A camera plate tilts between a servo on one side and a plain pivot on the other. This is the pivot.
- Fixed side: a bracket wall 2 mm thick, with an M2.5 clinch nut pressed in from its inner side on the tilt axis. The wall's outer face is the datum; the nut's hole opens there, 4.2 mm in diameter.
- Moving side: an aluminium wing 2 mm thick, from 0.8 to 2.8 mm off the datum, with a 6.3 mm eye.
- The wing swings through 180 degrees and must stay free however hard the screw is tightened. It must not slip off sideways.
- Load: the 25 g head, and an occasional 10 N knock.
- Fitted from outside once the wing is in place.
- No lubrication in service; 1,000 a year.

The screw has to be tight and the wing loose, so the bush itself takes the clamping. It reaches from the bracket wall out past the wing, and the screw presses it against the wall. Its end face, 5.4 mm across inside the chamfer, seats round the nut's 4.2 mm hole on a ring 0.6 mm wide.

The journal is 6 mm in diameter, 0.15 mm clear all round in the eye, and 3.6 mm long. That leaves 0.8 mm on each side of the 2 mm wing. An 8 mm flange, 0.8 mm thick, is wider than the eye and keeps the wing on. The bore is 2.6 mm, a close fit on the M2.5 screw, so the bush stays near the tilt axis.

Brass C360 runs dry against aluminium, and a 10 N knock presses only 10 / (6 x 2) = 0.8 MPa. It is turned and reamed from bar, and a 0.3 mm chamfer at the plain end guides it through the eye.

The model, in CadQuery:

```python
"""Pivot bush. Screwed tight to the U bracket; the camera plate's left wing turns on it.

The origin lies on the flange's outer face, and z runs toward the bracket: its wall's outer face, the datum, is at z = 4.4.
"""

import cadquery as cq

PIVOT_D, PIVOT_L, PIVOT_FLANGE_D, PIVOT_FLANGE, PIVOT_BORE = 6, 3.6, 8, 0.8, 2.6

r = PIVOT_D / 2

# Half the section of a round piece, as radius and height.
bush = (
    cq.Workplane("XZ")
    .polyline([(PIVOT_BORE / 2, 0), (PIVOT_FLANGE_D / 2, 0), (PIVOT_FLANGE_D / 2, PIVOT_FLANGE), (r, PIVOT_FLANGE), (r, PIVOT_FLANGE + PIVOT_L - 0.3),
               (r - 0.3, PIVOT_FLANGE + PIVOT_L), (PIVOT_BORE / 2, PIVOT_FLANGE + PIVOT_L)])
    .close()
    .revolve(360, (0, 0, 0), (0, 1, 0))
)

result = bush
```
